The pan closes the underside of a rolling equipment cabinet and carries a few units. Datum: the middle of the cabinet, x to the right, y to the rear.

- It lies under a frame of 40 mm slotted bars, 840 x 900 outside. Bar centres are at x ±400 and y ±430; M5 slot nuts fit anywhere along them.
- In the same plane, castor plates fill each corner from x 332 and y 362 outward, less a bevel from x 332, y 418 to x 388, y 362.
- Two cable ladders stand on it, with M5 screws at x 65 and y -20, 40, 190 and 250.
- A 4.7 kg transformer is held by one M8 screw at x 295, y -250.
- A glued drip tray covers x -340 to -40, y 238 to 408, with its corners rounded to 12 mm; no openings there.
- Cooling air enters below the instruments, which are centred on x -137.5 and reach from the front to y -107.
- It must conduct to earth.
- 40 a year.

This is a flat closing sheet with light loads, so it is laser-cut from 1.5 mm 5052 and not folded; the frame's bars stiffen its edges. It stays bare, because paint would insulate it from the screws that earth it.

The outline is 820 x 880. That reaches 10 mm past the middle of the bars' slots and stays 10 mm inside the frame's outer faces. Each corner is cut back to x 330 and y 360, less a bevel at the rear left, 2 mm clear of the castor plates. Eight 5.5 mm holes, two to a side, take the frame screws.

The transformer's 9 mm hole is 105 mm from the right bar's centre, so the heaviest load hangs near a support. Thirty slots of 48 x 5 open about 70 cm². Halfway along the pan they would start at y -37.5, 70 mm past the deepest instrument's back, so all thirty sit 200 mm further forward, between y -237.5 and -162.5. There they lie below the instruments, and clear of every screw and unit on the pan.

At the rear left, a square corner cut like the other three would reach under the tray, and leave an opening there 10 mm wide, from y 360 to 408. So that cut follows the castor plate's bevel, on a line from x -330, y 417 to x -387, y 360. The sheet lies under the whole tray and still clears the plate by 2 mm.

CAD program (build123d, mm):

```python
"""Floor pan."""

from build123d import *

CLEAR = {3: 3.4, 4: 4.5, 5: 5.5, 6: 6.6, 8: 9}
FRAME_W = 840
FRAME_D = 900
BAR = 40
POST_X, POST_Y = (FRAME_W - BAR) / 2, (FRAME_D - BAR) / 2
INNER_X, INNER_Y = FRAME_W / 2 - BAR, FRAME_D / 2 - BAR
RACK_BAY = 485
RACK_X = RACK_BAY / 2 - INNER_X
BEARER_X = 65
SHEET = 1.5
PAN_SCREWS = (-200, 200)
REAR_LAP = 10
TRAY_BEVEL = 57  # of the corner cut beside the drip tray
VENT_Y = -200  # below the instruments
TRANSFORMER_AT = (295, -250)
LADDER_Y = (10, 220)
LADDER_SCREWS = (-30, 30)
UP = (0, 0, 1)
RIGHT = (1, 0, 0)
BACK = (0, 1, 0)
CUT = Mode.SUBTRACT
ON_FLOOR = (Align.CENTER, Align.CENTER, Align.MIN)


def at(point, z=UP, x=None):
    """A place: its origin, the way of its z and, if it matters, of its x."""
    return Plane(origin=point, z_dir=z, x_dir=x or (BACK if abs(Vector(z).normalized().X) > 0.999 else RIGHT if abs(Vector(z).X) < 1e-6 else None)).location


def rod(d, start, end, mode=Mode.ADD):
    way = Vector(end) - Vector(start)
    with Locations(at(start, way)):
        Cylinder(d / 2, way.length, align=ON_FLOOR, mode=mode)


def disc(d, z0, z1, mode=Mode.ADD):
    rod(d, (0, 0, min(z0, z1)), (0, 0, max(z0, z1)), mode)


def bore(d, z0, z1):
    disc(d, z0, z1, CUT)


def block(x0, x1, y0, y1, z0, z1, radius=0, mode=Mode.ADD):
    """A box; radius rounds its edges along z."""
    box = Solid.make_box(abs(x1 - x0), abs(y1 - y0), abs(z1 - z0), Plane((min(x0, x1), min(y0, y1), min(z0, z1))))
    add(box.fillet(radius, box.edges().filter_by(Axis.Z)) if radius else box, mode=mode)


def slab(w, h, z0, z1, radius=0, mode=Mode.ADD):
    block(-w / 2, w / 2, -h / 2, h / 2, z0, z1, radius, mode)


def vent_slots(columns, rows, thick):
    with BuildSketch() as slots:
        with GridLocations(60, 14, columns, rows):
            SlotOverall(48, 5)
    return extrude(slots.sketch, thick, mode=Mode.PRIVATE)


with BuildPart() as pan:
    slab(2 * (POST_X + REAR_LAP), 2 * (POST_Y + REAR_LAP), 0, SHEET)
    with GridLocations(2 * INNER_X, 2 * INNER_Y, 2, 2):
        slab(100, 100, 0, SHEET, 5, CUT)
    with BuildSketch(), Locations((50 - INNER_X, INNER_Y - 50)):  # here the sheet follows the castor plate's bevel, to lie under the whole drip tray
        Polygon((0, 0), (0, TRAY_BEVEL), (-TRAY_BEVEL, 0), align=None)
    extrude(amount=SHEET)
    with Locations(*[(side * POST_X, s) for side in (-1, 1) for s in PAN_SCREWS], *[(s, side * POST_Y) for side in (-1, 1) for s in PAN_SCREWS]):
        bore(CLEAR[5], 0, SHEET)
    with Locations(*[(BEARER_X, y + off) for y in LADDER_Y for off in LADDER_SCREWS]):
        bore(CLEAR[5], 0, SHEET)
    with Locations(TRANSFORMER_AT):
        bore(CLEAR[8], 0, SHEET)
    slots = vent_slots(5, 6, SHEET)
    with Locations((RACK_X, VENT_Y)):
        add(slots, mode=CUT)

result = pan.part
```
